Rear wall of a spin dryer's bowl. It closes bowl and trough, and holds the shaft's seal carrier and the drain.

- Datum: bowl axis on the wall's inner face; x right and v up, seen from the front, in mm. The axis falls 10° to the rear, so water collects here.
- Shell: 296 outside, 2 thick.
- Trough, 2 thick: its wetted floor slopes down at 26° from the bowl's lowest line to v = -169, then runs level to a wall at x = 79.
- Seal carrier: neck of 80 on the axis.
- Drain tube: 32 outside, at (63, -154.5).
- Load: an unbalanced rotor pulls with 845 N, turning at 47 Hz, 106 in front of this wall. The seal carrier brings it in; a bracket further back takes a share.
- All joints must be watertight for good.
- Deionized water, dilute peroxide, 80 °C.
- Yearly need: 200.

One flat plate can close both the round bowl and the trough beside it, so the back is a single laser-cut piece of 316L. There is no seam between the two where water could stand.

Its round part is 296 mm across, flush with the shell's outside. Round the trough it reaches 4 mm past the trough's outer face, which gives a ledge for the weld.

The plate is 4 mm thick because it takes the rotor's tilting moment. If the bracket behind gave no help, that would be 845 N x 0.106 m = 90 N m. Twice the shell's thickness makes it eight times as stiff in bending.

Two holes are cut with 0.1 mm of room all round for welding: 80.2 mm for the seal carrier and 32.2 mm for the drain tube. The drain's hole sits at the bottom of the trough, where the tilt brings the water, and 4.4 mm of plate remains below it.

CAD program (CadQuery, mm):

```python
"""Bowl back."""

import math
import cadquery as cq

BOWL_R = 146
SHELL_T = 2
BACK_T = 4
TROUGH_FALL = 26
TROUGH_X = 79
DRAIN_AT = (63, -154.5)
DRAIN_WALL = 1.5
HOSE_TAIL = 32
ADAPTER_NECK = 80


def sin(angle):
    return math.sin(math.radians(angle))


def cos(angle):
    return math.cos(math.radians(angle))


def tan(angle):
    return math.tan(math.radians(angle))


SHELL_R = BOWL_R + SHELL_T
TROUGH_V = DRAIN_AT[1] - HOSE_TAIL / 2 + DRAIN_WALL  # its floor is level with the drain's bore


def trough_line(out):
    """Start, knee and corner of a line that runs so far outside the trough's wetted face."""
    x, v, low = (SHELL_T - out) * sin(TROUGH_FALL), (SHELL_T - out) * cos(TROUGH_FALL) - SHELL_R, TROUGH_V - out
    return [(x, v), (x + (v - low) / tan(TROUGH_FALL), low), (TROUGH_X + out, low)]


def trough_patch(out):
    """Covers the trough's section, and reaches into the bowl's."""
    start, knee, corner = trough_line(out)
    return (
        cq.Workplane("XY")
        .polyline([(start[0], -BOWL_R / 2), start, knee, corner, (corner[0], -BOWL_R / 2)])
        .close()
        .extrude(-BACK_T)
        .edges("|Z")
        .edges("<Y")
        .fillet(out + SHELL_T)
    )


result = (
    cq.Workplane("XY")
    .circle(SHELL_R)
    .extrude(-BACK_T)
    .union(trough_patch(3 * SHELL_T))
    .faces(">Z")
    .workplane(origin=(0, 0, 0))
    .hole(ADAPTER_NECK + 0.2)
    .pushPoints([DRAIN_AT])
    .hole(HOSE_TAIL + 0.2)
)
```
